- The rear half of the fixed shell round a wafer robot's lift. A moving shell slides and turns outside it.
- Datum: the turning axis, z from the top of the base, on which the half stands. The seam with the front half is the plane y 0.
- Posts: flat faces 40 mm wide at x ±118. M2.5 threads for this half at y 5, z 22, 230 and 438.
- Inside: frame of 118 mm radius; the top ring follows the shell.
- Outside: screw tips of the moving shell pass at radius 123.9 mm, from z 170 up.
- The moving shell's lower edge rises to z 456 at the top stop, and the two must still overlap. Lowered, the turning head comes down to z 469.6.
- It must be bonded to earth through its screws.
- It is wiped with alcohol and water in an ISO class 3 clean room, and comes off for service.
- 300 a year.

This half shell has to fit between a frame of 118 mm radius and screw tips at 123.9 mm. At 122.5 mm outside and 2 mm thick it clears them by 2.5 and 1.4 mm.

The round shape is flattened at both sides to x ±120, with 20 mm bends. Each full flat is 45 mm wide, so the cover lies on its 40 mm post and the screws sit square.

The six M2.5 heads are countersunk, so the wiped face stays smooth. Their cones are 1.55 mm deep, which 2 mm sheet holds and 1.5 mm wouldn't. The countersinks are cut after anodising, so the screws touch bare metal and earth the cover.

It is 464 mm high, which overlaps the raised shell by 8 mm and stays 5.6 mm under the lowered head. The edge stops 0.2 mm short of the seam. 5052 sheet is laser-cut, rolled and brushed; edges are broken by 0.2 mm.

CAD program (CadQuery, mm):

```python
"""Rear lower cover."""

import cadquery as cq

SIDES = (-1, 1)
CLEAR = {2.5: 2.9, 3: 3.4, 4: 4.5, 5: 5.5, 6: 6.6}
COUNTERSINK = 2.24  # ISO 10642 head, in thread diameters
BURR = 0.2
BASE_W = 250
BASE_T = 20
LOWER_R, LOWER_FLAT, LOWER_T, LOWER_TOP, FLAT_BEND = 122.5, 120, 2, 484, 20
LOWER_SCREW_Z = (42, 250, 458)
SEAM_GAP, SEAM_SCREW = 0.4, 5  # the screws stand this far to each side of a seam

height = LOWER_TOP - BASE_T


def flatted(inset):
    """The lower cover's plan, so far inside its skin."""
    flats = cq.Workplane("XY").rect(2 * (LOWER_FLAT - inset), BASE_W).extrude(height)
    return (
        cq.Workplane("XY")
        .circle(LOWER_R - inset)
        .extrude(height)
        .intersect(flats)
        .edges("|Z")
        .fillet(FLAT_BEND - inset)
    )


rear = (
    cq.Workplane("XY")
    .box(2 * BASE_W, BASE_W, height, centered=(True, False, False))
    .translate((0, SEAM_GAP / 2, 0))
)

part = (
    flatted(0)
    .cut(flatted(LOWER_T))
    .intersect(rear)
    .faces("<Z or >Z or <Y")
    .edges("not |X")
    .chamfer(BURR)
)

for s in SIDES:
    flat = cq.Plane(origin=(s * LOWER_FLAT, 0, 0), xDir=(0, s, 0), normal=(s, 0, 0))
    part = (
        part.copyWorkplane(cq.Workplane(flat))
        .pushPoints([(s * SEAM_SCREW, z - BASE_T) for z in LOWER_SCREW_Z])
        .cskHole(CLEAR[2.5], COUNTERSINK * 2.5, 90, depth=LOWER_T)
    )

result = part
```
